A winch in a prize crane lifts a claw on a 2 mm polyester cord. Design the piece that winds the cord.

Datum: the face of a ball bearing, on the shaft's axis.

- Shaft 6 mm, turning at 80 rpm; the bearing's inner ring is 8.5 mm across and only it may be touched.
- Cord speed about 125 mm/s; 560 mm of travel, and three turns must always stay on.
- The cord arrives in a plane 7 mm from the datum.
- The cord's end must be held inside, and be renewable from the front.
- Torque 0.66 N m in work, 1.65 N m when the motor stalls.
- Room: 40 mm along the shaft; a pulley's rim stands 23.8 mm from the axis.
- The cord goes slack at each landing and must not climb off.
- 500 a year.

Speed fixes the diameter: 125 mm/s at 80 rpm asks for 30 mm at the cord's mean. A 26 mm core with two layers of 2 mm cord gives that.

The core is 10 mm wide, five turns a layer, and holds 5π(28 + 32) = 940 mm. Travel and three turns need about 825 mm. The 42 mm flanges stand 4 mm above the second layer, so slack cord stays in, and they clear the pulley by 2.8 mm.

The cord's end goes into a 2.5 mm hole in the core, where an M2 set screw through the front flange clamps it. One screw frees it for renewal.

It is turned from acetal rod, which is smooth to the cord. A 2 mm cross pin through the 18 mm hub takes the torque; at stall it presses on the acetal with about 11 MPa. An 8 mm nose meets the bearing's inner ring.

The part in CadQuery (millimetres):

```python
"""Drum."""

import cadquery as cq

lead = 0.4                                          # chamfer of bores and shaft ends
hub_d = 18
nose_d = 8
shaft_d = 6
cross_pin_d = 2                                     # ISO 8752
drum_d, drum_flange_d, drum_w, drum_cheek, drum_hub = 26, 42, 10, 1.5, 7   # two layers hold 940 of cord, 4 under the rim; it needs 830
cord_hole, cord_deep, cord_screw_r = 2.5, 7.5, 10.5   # the cord's end is clamped in the drum


def turned(profile):
    """Revolves a profile of (diameter, z) about z."""
    return cq.Workplane("XZ").polyline([(d / 2, z) for d, z in profile]).close().revolve(360, (0, 0, 0), (0, 1, 0))


drum_l = 2 * drum_cheek + drum_w + drum_hub + 1
drum_pin_z = drum_l - drum_hub / 2

drum_cord_z = 1 + drum_cheek + drum_w / 2
drum_profile = [(shaft_d, lead), (shaft_d + 2 * lead, 0), (nose_d, 0), (nose_d, 1), (drum_flange_d, 1),
                (drum_flange_d, drum_cord_z - drum_w / 2), (drum_d, drum_cord_z - drum_w / 2),
                (drum_d, drum_cord_z + drum_w / 2), (drum_flange_d, drum_cord_z + drum_w / 2), (drum_flange_d, drum_l - drum_hub), (hub_d, drum_l - drum_hub),
                (hub_d, drum_l), (shaft_d + 2 * lead, drum_l), (shaft_d, drum_l - lead)]

cross_hole = cq.Workplane("YZ", origin=(0, 0, drum_pin_z)).circle(cross_pin_d / 2).extrude(hub_d, both=True)
cord_bore = cq.Workplane("YZ", origin=(-drum_d, 0, drum_cord_z)).circle(cord_hole / 2).extrude(cord_deep + drum_d / 2)
screw_clearance = cq.Workplane("XY", origin=(-cord_screw_r, 0, drum_cord_z)).circle(2 / 2).extrude(drum_l - drum_cord_z)
screw_core = cq.Workplane("XY", origin=(-cord_screw_r, 0, drum_cord_z - 3)).circle(1.6 / 2).extrude(3)

drum = (
    turned(drum_profile)
    .cut(cross_hole)
    .cut(cord_bore)
    .cut(screw_clearance)
    .cut(screw_core)
)

result = drum
```
